A welding robot must show its identity and electrical data for as long as it runs. The data block is 30 by 80 mm and belongs on a flat, painted steel lid at the rear of the robot, where a clear area of 60 by 110 mm lies between screw heads. Cables run directly under the lid, so nothing may reach through it. The plate carries no load, but it meets weld spatter, grinding dust and oily rags, and people lean over it with bare forearms. The maker needs 3,000 a year.

The data block sets the size. At 38 by 90 mm the plate leaves a margin of 4 mm at the sides and 5 mm at the ends, and it fits the clear area with room to place it by hand.

Since nothing may pass through the lid, the plate has no holes and is glued on. That also makes it a plain blank, which is laser cut from aluminium 5052-H32 sheet. The corners are rounded to 3 mm so that they neither catch a rag nor lift easily.

Tumbling takes the sharp edge off the cut. The sheet is 0.8 mm thick so that it comes through the tumbler flat. The plate is then anodised, which gives a hard surface that stands up to wiping. A bare blank would show none of the data, and ink on top would wear off under the rags. So the anodised layer is left clear, and before the plate is glued on, a short-pulse fibre laser marks the 30 by 80 mm data block in black beneath the layer's surface, with each robot's own serial number.

The part in CadQuery (millimetres):

```python
"""Rating plate."""

import cadquery as cq

RATING_PLATE = (38, 90, 0.8)  # after anodising, the data block of 30 x 80 is laser marked in the middle of the top face

w, h, t = RATING_PLATE

result = (
    cq.Workplane("XY")
    .box(w, h, t, centered=(True, True, False))
    .edges("|Z")
    .fillet(3)
)
```
